Two of these hold a small brake at its distance below a motor plate in a robot arm, so 2,000 are needed a year. The gap between the motor plate's underside and the brake's carrier is 18 mm, and one M4 screw passes through each post, 29 mm from the motor axis; a pulley rim of 21.5 mm radius turns between them. The brake reacts with 0.62 N m, about 11 N sideways on each post, and the air is dry.

The job is to keep a gap and take a screw's clamping force, which a plain tube does. It is drilled, parted off and faced to 18 mm from 6061-T6 bar. Facing matters most, because two posts of unequal length would tilt the brake.

The bore is 4.5 mm for the M4 screw. The outside is 7.5 mm, so the inner side stands 25.25 mm from the motor axis and clears the pulley's rim by nearly 4 mm.

The ring has an area of 28 mm². A clamping force of 3 kN presses it with 106 MPa, which 6061-T6 bears without yielding. Friction at the two clamped ends carries the 11 N sideways, so the posts need no thread or shoulder.

CAD program (FreeCAD, mm):

```python
"""Brake post."""

import FreeCAD as App
import Part
from FreeCAD import Vector

CLEAR = {3: 3.4, 4: 4.5, 5: 5.5, 6: 6.6, 8: 9}
BRAKE_POST_L = 18


def tube(bore, d, z0, z1):
    outer = Part.makeCylinder(d / 2, z1 - z0, Vector(0, 0, z0))
    inner = Part.makeCylinder(bore / 2, z1 - z0, Vector(0, 0, z0))
    return outer.cut(inner)


result = tube(CLEAR[4], 7.5, 0, BRAKE_POST_L)
Part.show(result)
```
